An encoder at the tail of a motor needs a sealed cover that comes off for service and carries a separate end cap. Datum: rear face of the drum it stands on, z rearward; angles from the cap's socket.
- Drum: recess 90 mm across and 2 deep; four M4 threads on a 104 mm circle at -30, 60, 150 and 240°; outside diameter 121.6.
- A flat gasket, 1 mm thick, lies on the drum's face outside the recess and must be squeezed to 0.8.
- Encoder: radius 31 up to z 29.5, then its collar and plug within radius 23 to z 40. Its spring's feet reach radius 41 at the drum.
- Cap: joint face at z 38.8, spigot 62 mm across and 7.5 long with an O-ring, four M3 screws on a 77 mm circle at 45° and every 90°.
- IP65; knocks in handling. 3,000 a year.

A thin round shell with ribs and bosses suits die casting in A380. Only the pilot, the two joint faces, the cap's seat and the holes are machined.

The pilot is 90 mm across and 2.8 mm long. It bottoms in the 2 mm recess, so the gasket closes to 0.8 mm. This stop lies some 7.5 mm inside the screws, so pulling them harder would bend the rim and squeeze the gasket further: they are tightened only until the pilot bottoms.

The barrel is about 91 mm across with a wall of roughly 3.5 mm, which clears the spring's feet. At the rear it closes in to a 62 mm register for the cap, with a tapered mouth that leads the O-ring in. Inside bosses take the M3 threads, so these need no lugs outside.

The rim is only 3 mm thick and its screws are some 74 mm apart. Twelve gussets stiffen it, so that it presses the gasket between the screws too. They stand at 15° and every 30°, which puts each M4 screw midway between two of them, with room for a driver.

The part in CadQuery (millimetres):

```python
"""Encoder cover. Its z counts from its own joint face, 0.8 mm behind the drum's rear face."""

from math import copysign, cos, radians, sin, tan
import cadquery as cq


def polar(radius, angle):
    return radius * cos(radians(angle)), radius * sin(radians(angle))


def spaced(count, first=0):
    return [first + 360 * k / count for k in range(count)]


def circle_of(diameter, angles):
    return [polar(diameter / 2, angle) for angle in angles]


STOCK = 0.5  # on cast faces that are machined
GATE_STOCK = 0.8  # on the face at the parting line, where the gate enters
LEAD = 0.5  # lead-in chamfers
PLAY = 0.1  # of a spigot in its register, on the diameter
PITCH = {2.5: 0.45, 3: 0.5, 4: 0.7, 5: 0.8, 6: 1, 8: 1.25, 16: 1}
TAP_DRILL = {2.5: 2.05, 3: 2.5, 4: 3.3, 5: 4.2, 6: 5, 8: 6.8, 16: 15}
CLEARANCE = {2.5: 2.9, 3: 3.4, 4: 4.5, 6: 6.6, 10: 11}
DRILL_POINT, DRILL_PAST = 140, 2  # degrees; pitches past a blind thread
O_RING_LEAD = (0.8, 2.2)
GASKET_GAP = 0.8
COVER_L = 38
BOSS_CIRCLE = 104
BOSS_D = 7.2
COVER_PILOT_R = 45
DRUM_RECESS = 2
COVER_PILOT_L = DRUM_RECESS + GASKET_GAP  # it bottoms, and so sets the gasket's squeeze
COVER_SCREW_ANGLES = spaced(4, -30)  # on the cover
COVER_HOLES = circle_of(BOSS_CIRCLE, COVER_SCREW_ANGLES)
COVER_RIM_R, COVER_RIM_T, COVER_R, COVER_END_R, COVER_WALL = 60.4, 3, 45.6, 45, 3.5
GUSSETS, GUSSET_R, GUSSET_T = 12, 55, 1.6
CAP_SEAT_R = 31
CAP_SEAT_L = 8
CAP_BOSS_L = 11
CAP_THREAD_L = 7.5
CAP_SCREW_CIRCLE, CAP_SCREW_ANGLES = 77, spaced(4, 45)
CAP_SCREWS = circle_of(CAP_SCREW_CIRCLE, CAP_SCREW_ANGLES)


def spigot(register_r, root, way, rim_r, length):
    """A spigot with its lead-in, and the joint face out to rim_r."""
    r, tip = register_r - PLAY / 2, root + way * length
    return [(r - LEAD, tip), (r, tip - way * LEAD), (r, root), (rim_r, root)]


def seat(r, mouth, floor, inner_r, lead=(LEAD, LEAD)):
    """A bore with its lead-in (wider by, long), and the shoulder in to inner_r."""
    return [(r + lead[0], mouth), (r, mouth + copysign(lead[1], floor - mouth)), (r, floor), (inner_r, floor)]


COVER_SPIGOT = spigot(COVER_PILOT_R, 0, -1, COVER_RIM_R + 1, COVER_PILOT_L)
COVER_REGISTER = seat(CAP_SEAT_R, COVER_L, COVER_L - CAP_SEAT_L - 1, CAP_SEAT_R - 1.5, O_RING_LEAD)


def rounded(corners):
    """A polygon; a third number rounds that corner."""
    points = [corner[:2] for corner in corners]
    sketch = cq.Sketch().polygon([*points, points[0]])
    for x, y, radius in (corner for corner in corners if len(corner) == 3):
        sketch = sketch.reset().vertices(cq.selectors.NearestToPointSelector((x, y, 0))).fillet(radius)
    return sketch.reset()


def turned(corners):
    return cq.Workplane("XZ").placeSketch(rounded(corners)).revolve(360, (0, 0, 0), (0, 1, 0))


def turn_outside(body, contour):
    """Faces the free end and takes off what lies outside the contour."""
    tip, (rim_r, root) = contour[0][1], contour[-1]
    beyond = tip + (2 if tip > root else -2)
    return body.cut(turned([(0, tip), *contour, (rim_r, beyond), (0, beyond)]))


def turn_inside(body, contour):
    return body.cut(turned([(0, contour[0][1]), *contour, (0, contour[-1][1])]))


def level(z):
    return cq.Workplane("XY", origin=(0, 0, z))


def point_length(diameter):
    return diameter / 2 / tan(radians(DRILL_POINT / 2))


def tapped(body, spots, z, size, depth):
    """Blind threads, with the tap drill's hole beyond them."""
    core_r, floor = TAP_DRILL[size] / 2, depth + DRILL_PAST * PITCH[size]
    hole = turned([(0, 0), (size / 2, 0), (size / 2, -depth), (core_r, -depth), (core_r, -floor), (0, -floor - point_length(2 * core_r))])
    for x, y in spots:
        body = body.cut(hole.translate((x, y, z)))
    return body


def add_around(body, shape, angles):
    for angle in angles:
        body = body.union(shape.rotate((0, 0, 0), (0, 0, 1), angle))
    return body


def wall_boss(r, wall_r, diameter, tip, root):
    """Screw boss that runs out into the wall."""
    sections = []
    for z in (tip, root):
        half = diameter / 2 + abs(z - tip) * tan(radians(1))
        sections.append(
            level(z)
            .moveTo(r, -half)
            .lineTo(wall_r, -half)
            .lineTo(wall_r, half)
            .lineTo(r, half)
            .threePointArc((r - half, 0), (r, -half))
            .close()
            .val()
        )
    return cq.Workplane(obj=cq.Solid.makeLoft(sections, True))


def gusset(inner_r, foot_r, top_r, foot, top, thickness):
    ends = ((foot, foot_r, thickness / 2 + abs(top - foot) * tan(radians(1))), (top, top_r, thickness / 2))
    sections = [
        level(z).polyline([(inner_r, -half), (r, -half), (r, half), (inner_r, half)]).close().val()
        for z, r, half in ends
    ]
    return cq.Workplane(obj=cq.Solid.makeLoft(sections, True))


def cover_casting():
    end, tip, bore_r = COVER_L + STOCK, -COVER_PILOT_L - STOCK, COVER_END_R - COVER_WALL
    roof, collar = COVER_L - COVER_WALL, COVER_L - CAP_SEAT_L
    casting = turned([(COVER_RIM_R + 0.2, -GATE_STOCK), (COVER_RIM_R, COVER_RIM_T - LEAD), (COVER_RIM_R - LEAD, COVER_RIM_T), (COVER_R, COVER_RIM_T, 1.5), (COVER_END_R, end), (CAP_SEAT_R - 0.3, end),
                      (CAP_SEAT_R - 0.8, collar), (CAP_SEAT_R + 3, collar), (CAP_SEAT_R + 3.3, roof, 1), (bore_r, roof, 1.5), (bore_r + 0.9, tip),
                      (COVER_PILOT_R + STOCK, tip), (COVER_PILOT_R + 0.7, -GATE_STOCK)])
    rib = gusset(COVER_END_R - 1, GUSSET_R, COVER_END_R + 0.3, COVER_RIM_T - 1, COVER_L - 1, GUSSET_T)
    casting = add_around(casting, rib, spaced(GUSSETS, 180 / GUSSETS))
    # Bosses for the cap's screws
    boss = wall_boss(CAP_SCREW_CIRCLE / 2 - 2, bore_r + 1.5, BOSS_D, COVER_L - CAP_BOSS_L, roof + 1)
    return add_around(casting, boss, CAP_SCREW_ANGLES)


cover = turn_outside(cover_casting(), COVER_SPIGOT)
cover = cover.cut(level(COVER_L).circle(COVER_RIM_R).extrude(2 * STOCK))
cover = turn_inside(cover, COVER_REGISTER)
cover = cover.cut(level(0).pushPoints(COVER_HOLES).circle(CLEARANCE[4] / 2).extrude(COVER_RIM_T))
cover = tapped(cover, CAP_SCREWS, COVER_L, 3, CAP_THREAD_L)

result = cover
```
